Paint for a spray line stands in open-topped tanks on hand carts. Design the tank's long wall; each tank has two, and 72 are needed a year.

Neighbours:
- The floor and both end walls are one bent sheet, 1.5 mm thick. The tank is 720 mm long outside and 471 mm high, and the long walls are welded to it.
- A loose lid lies on top, and must lie flat on the long walls.

Loads and surroundings:
- Filled nearly to the top with paint of 1.3 kg/l, which presses outward with 5.7 kPa at the floor.
- The lid's turned-down edges leave 5 mm of play across the tank, which both long walls share. Each wall may bulge by no more than 2.5 mm at the top, or the lid won't go on.
- Solvent or water-based paint, and frequent scraping.
- The cart is pushed by hand, so weight counts.

A plain thin sheet would bow at its free upper edge, so that edge needs a stiffener. I fold the top 25 mm inward at 90 degrees. The rim also gives the lid a flat seat, and leaves no raw edge on top.

The wall is 720 x 471 mm, in 1.5 mm stainless 304 like the floor. Equal gauges weld well, and a thicker sheet would add weight over the whole wall only to stiffen its edge.

About a sixth of 5.7 kPa x 450 mm reaches the rim, or 0.43 N/mm. With the strip of wall below it, a 20 mm rim would have a second moment of about 2,500 mm⁴, and bow some 3 mm over its length. That is 0.5 mm too much for the lid. At 25 mm the second moment is about 4,700 mm⁴, and the rim bows some 1.6 mm, which is within the limit of 2.5 mm.

The rim stops 2 mm short at each end, so that it fits between the 1.5 mm end walls. The piece is laser-cut, bent once, welded in and painted with the tank, on the outside only: solvent and scraper would lift a coat inside.

The model, in FreeCAD:

```python
"""Tank side."""

import FreeCAD as App
import Part
from FreeCAD import Vector
from math import radians, sin, cos

CART_L = 790
CART_DECK_Z = 205
CART_TOP = 690

TANK_L = CART_L - 70
TANK_Z = CART_DECK_Z + 10
TANK_H = CART_TOP - 4 - TANK_Z
TANK_RIM = 25  # at 20 a full tank's wall would bow too far for the lid


def make_tank_side():
    """Its rim is folded inward under the lid, and keeps the wall straight against the paint"""
    y = TANK_L / 2
    t = 1.5
    bend_radius = t
    setback = bend_radius + t
    bend_z = TANK_H - setback

    wall = Part.makeBox(t, TANK_L, bend_z, Vector(0, -y, 0))

    # The section of the rim, from the bend's tangent line on
    start = 2 - y

    def on_bend(radius, angle):
        a = radians(angle)
        return Vector(setback - radius * cos(a), start, bend_z + radius * sin(a))

    outer = [on_bend(setback, a) for a in (0, 45, 90)]
    inner = [on_bend(bend_radius, a) for a in (90, 45, 0)]
    tip_top = Vector(TANK_RIM, start, TANK_H)
    tip_bottom = Vector(TANK_RIM, start, TANK_H - t)
    section = Part.Wire([
        Part.Arc(*outer).toShape(),
        Part.LineSegment(outer[-1], tip_top).toShape(),
        Part.LineSegment(tip_top, tip_bottom).toShape(),
        Part.LineSegment(tip_bottom, inner[0]).toShape(),
        Part.Arc(*inner).toShape(),
        Part.LineSegment(inner[-1], outer[0]).toShape(),
    ])
    rim = Part.Face(section).extrude(Vector(0, 2 * (y - 2), 0))

    return wall.fuse(rim).removeSplitter()


result = make_tank_side()
Part.show(result)
```
